Each shank of a gait trainer carries a padded cuff for the user's shin, on an arm that reaches inward. This part joins that arm to the shank. Positions are from the knee axis and the shank's centreline.

- The shank is a stainless steel box tube, 31.75 mm across and 25.4 mm fore and aft. A slider runs inside it, so nothing may enter the tube.
- The arm is 54 mm high and lies flat against this part's inboard face. Two M8 bolts hold it, 28 mm ahead of the centreline, 120 and 150 mm below the knee.
- For longer shins the arm must also fit 30 mm lower.
- A leg that gives way pushes the cuff forward with 300 N, 107 mm inboard of this part's face.
- Indoor use, wiped down between users.
- 300 a year.

Since no bolt may pass through the tube, the bolts need a plate that stands out in front of it. I use a flat lug, welded to the tube's inboard face with 20.7 mm of overlap. It is 304, like the tube, so it needs no paint.

It measures 52 × 84 mm. The height is the arm's 54 mm plus the 30 mm step. Both settings share a hole, so three 9 mm holes at 30 mm pitch are enough. They lie 15 mm ahead of the tube's front face, which leaves room for the bolt heads beside it.

The offset cuff bends the lug with 300 × 111 = 33 N m. Across the holes, 57 mm of height remains. At 7.94 mm thick that is 599 mm³ and 56 MPa.

The part in CadQuery (millimetres):

```python
"""Cuff lug. Lapped on the shank's inner face, so that no bolt passes through the tube.

Origin 135 below the knee axis, on the shank's centreline; x points to the rear, y up.
"""

import cadquery as cq

HEAVY = 7.94
M8_CLEAR = 9
CUFF_ARM_HEIGHT = 54
CUFF_BOLT_Y, CUFF_BOLTS, CUFF_LUG_Y = -28, (-15, 15), (-44, 8)
CUFF_STEP = CUFF_BOLTS[1] - CUFF_BOLTS[0]  # the cuff goes down so far for a long shin

ear = (
    cq.Workplane("XY")
    .center(sum(CUFF_LUG_Y) / 2, -CUFF_STEP / 2)
    .rect(CUFF_LUG_Y[1] - CUFF_LUG_Y[0], CUFF_ARM_HEIGHT + CUFF_STEP)
    .extrude(HEAVY)
    .edges("|Z")
    .fillet(5)
)
bolts = (
    cq.Workplane("XY")
    .pushPoints([(CUFF_BOLT_Y, z) for z in (CUFF_BOLTS[0] - CUFF_STEP, *CUFF_BOLTS)])
    .circle(M8_CLEAR / 2)
    .extrude(HEAVY)
)

result = ear.cut(bolts)
```
